Chain slack is taken up by a block that slides down the face of an upright steel plate. An M8 stud hangs from the block, and a nut pulls it down against a fixed abutment. That abutment is the part wanted, 60 a year.

Take the plate's face and the stud's axis as datums. The stud runs parallel to the face, 12.5 mm from it. The block is 40 wide and 25 thick, and at its lowest it comes down onto the abutment's top. The plate offers at least 40 mm of flat face on either side of the stud. The nut is 13 across flats and is turned from below with an open spanner.

When the chain runs backward at full torque the stud pulls up with as much as 4.6 kN. The place is dusty, and the nut is reset as the chain wears.

At 4.6 kN on a lever of 12.5 mm, the root of this bracket sees 58 N m. A plain block stands that without ribs: 40 wide and 12 thick gives a section modulus of 960 mm³ and about 60 MPa.

So it is a length of S235 flat bar, 25 x 12, sawn to 40 and welded to the plate by its long edge. Its outline matches the sliding block above, and the 25 mm depth puts the stud in the middle.

The only feature is a 9 mm clearance hole through the 12 mm thickness. It leaves 8 mm of metal in front of the stud, and the nut's corners stay about 5 mm off the plate, so a spanner can turn it. A thread here would bind against the one in the block, so the hole is plain. It is painted together with the plate.

The model, in FreeCAD:

```python
"""Tension lug. Its origin is its middle, on the stud's axis and 12.5 mm from the plate's face; z points up."""

import FreeCAD as App
import Part
from FreeCAD import Vector

DOWN = Vector(0, 0, -1)
CLEAR = {3: 3.4, 4: 4.5, 5: 5.5, 6: 6.6, 8: 9, 10: 11, 12: 13.5}  # ISO 273 medium
PLATE = 12  # heavy plates
SLIDER_W = 40
SLIDER_T = 25

lug = Part.makeBox(SLIDER_W, SLIDER_T, PLATE, Vector(-SLIDER_W / 2, -SLIDER_T / 2, -PLATE / 2))
lug = lug.cut(Part.makeCylinder(CLEAR[8] / 2, PLATE, Vector(0, 0, PLATE / 2), DOWN))

result = lug
Part.show(result)
```
